- Sits on the end of a drone's arm and carries a rotor motor and its speed controller.
- Datum: where the rotor's axis meets the arm tube's axis. x runs outward, z up.
- Tube: 35 mm, ending at x = 25, with a 4.1 mm locating hole in its top at x = 16.
- A clamp below pulls up with M4 screws at x = -27 and 5, y = ±23.
- Motor: base at z = 32, four M4 screws from below at (±16, ±23).
- Controller: 58 long, 33.8 wide and 11.5 mm high, from x = -72. Its leads arrive from the outer end.
- End cover: two M3 screws at x = 28, y = ±23.5, z = 4.6. Top hood: two M3 screws at x = -61, y = ±23.
- Load: 165 N upward and 6.6 N m about z.
- Rain and spray. 2,000 a year.

Tube seat and controller channel both run along the arm, so one extruded section makes them both. Each mount is a 100 mm sawn length of 6063, drilled and tapped in a jig.

The section is 56 mm wide. Its underside is a half-round saddle that stops 0.6 mm above the tube's axis, so the clamp can pull it tight. Above the saddle, a 35 mm channel takes the controller and lets its leads in at the outer end. The web between channel and tube is 2.5 mm thick.

A hollow chamber on each side saves weight. The motor's screws pass through these chambers, and the 7.4 mm of metal under them holds the clamp's threads.

A 4 mm hole at x = 16 takes a pin into the tube. The pin sets the rotor upright and at its right distance, which friction alone would leave to the fitter.

CAD program (build123d, mm):

```python
"""Motor mount."""

import math
from collections import namedtuple
from build123d import *

Bore = namedtuple("Bore", "at along d depth thread", defaults=[0])  # thread: the tapped depth
PITCH = {3: 0.5, 4: 0.7, 5: 0.8, 6: 1.0, 10: 1.0}  # M10 is fine
CLEAR = {3: 3.4, 4: 4.5, 5: 5.5}
UP, DOWN = (0, 0, 1), (0, 0, -1)
SIDES = (1, -1)
TUBE_D = 35
MOUNT_FROM, MOUNT_TO, MOUNT_W, MOUNT_TOP, MOUNT_GAP = -72, 28, 56, 32, 0.6
CHANNEL_W, CHANNEL_FLOOR, CHAMBER = 35, 20, (20.5, 26.5, 8, 26)
MOTOR_SCREWS = (16, 23)
HOOD_SCREW_X = -61
END_SCREWS = (23.5, 4.6)
KEY_PIN_X = 16
KEY_PIN_D = 4
CLAMP_SCREWS_X = (-27, 5)


def sin(degrees):
    return math.sin(math.radians(degrees))


def tan(degrees):
    return math.tan(math.radians(degrees))


def rounding(before, corner, after, radius):
    """Start, middle and end of the arc that rounds a corner."""
    a, b = (before - corner).normalized(), (after - corner).normalized()
    half = a.get_angle(b) / 2
    return corner + a * (radius / tan(half)), corner + (a + b).normalized() * (radius / sin(half) - radius), corner + b * (radius / tan(half))


def outline(points, plane=Plane.XY):
    """A face on the plane through corners (u, v) or (u, v, radius), facing the plane's way."""
    if sum(a[0] * b[1] - b[0] * a[1] for a, b in zip(points, [*points[1:], points[0]])) < 0:
        points = points[::-1]
    spots = [Vector(*p[:2]) for p in points]
    arcs = [rounding(spots[i - 1], s, spots[(i + 1) % len(spots)], points[i][2]) if len(points[i]) > 2 else (s,) for i, s in enumerate(spots)]
    edges = []
    for arc, following in zip(arcs, [*arcs[1:], arcs[0]]):
        if len(arc) > 1:
            edges.append(Edge.make_three_point_arc(*arc))
        if (arc[-1] - following[0]).length > 1e-6:
            edges.append(Edge.make_line(arc[-1], following[0]))
    return plane * Face(Wire(edges))


def symmetric(half):
    """Corners, and their mirror images across u = 0."""
    return [*half, *((-p[0], *p[1:]) for p in half[::-1])]


def rectangle(u0, u1, v0, v1, radius=0, plane=Plane.XY):
    return outline([(u, v, radius) if radius else (u, v) for u, v in ((u0, v0), (u1, v0), (u1, v1), (u0, v1))], plane)


def rod(at, along, d, length, d_end=None):
    plane = Plane(at, z_dir=along)
    return Solid.make_cone(d / 2, d_end / 2, length, plane) if d_end else Solid.make_cylinder(d / 2, length, plane)


def bored(holes):
    """What drills and taps take out."""
    cuts = [rod(h.at, h.along, h.d - PITCH[h.d] if h.thread else h.d, h.depth) for h in holes if h.thread < h.depth]
    return cuts + [rod(h.at, h.along, h.d, h.thread) for h in holes if h.thread]


def four(u, v):
    return [(u, v), (-u, v), (-u, -v), (u, -v)]


MOUNT_HOLES = [Bore((x, y, MOUNT_TOP), DOWN, CLEAR[4], MOUNT_TOP) for x, y in four(*MOTOR_SCREWS)]
HOOD_HOLES = [Bore((HOOD_SCREW_X, side * MOTOR_SCREWS[1], MOUNT_TOP), DOWN, 3, 9, 7.5) for side in SIDES]
END_HOLES = [Bore((MOUNT_TO, side * END_SCREWS[0], END_SCREWS[1]), (-1, 0, 0), 3, 8, 6) for side in SIDES]
KEY_HOLE = Bore((KEY_PIN_X, 0, CHANNEL_FLOOR), DOWN, KEY_PIN_D, 3)
CLAMP_SCREWS = [(x, side * MOTOR_SCREWS[1]) for x in CLAMP_SCREWS_X for side in SIDES]
CLAMP_THREADS = [Bore((x, y, MOUNT_GAP), UP, 4, CHAMBER[2], CHAMBER[2]) for x, y in CLAMP_SCREWS]


def mount_section():
    """An extruded saddle: the tube's seat, a channel for the speed controller, and a chamber on each side."""
    with BuildSketch() as sketch:
        add(outline(symmetric([(MOUNT_W / 2, MOUNT_GAP, 1.5), (MOUNT_W / 2, MOUNT_TOP, 1.5), (CHANNEL_W / 2, MOUNT_TOP, 0.5), (CHANNEL_W / 2, CHANNEL_FLOOR, 0.5)])))
        Circle(TUBE_D / 2, mode=Mode.SUBTRACT)
        for side in SIDES:
            add(rectangle(side * CHAMBER[0], side * CHAMBER[1], *CHAMBER[2:], 0.7), mode=Mode.SUBTRACT)
    return sketch.face()


with BuildPart() as part:
    extrude(Plane.YZ.offset(MOUNT_FROM) * mount_section(), MOUNT_TO - MOUNT_FROM, dir=(1, 0, 0))
    add(bored([*MOUNT_HOLES, *HOOD_HOLES, *END_HOLES, *CLAMP_THREADS, KEY_HOLE]), mode=Mode.SUBTRACT)

result = part.part
```
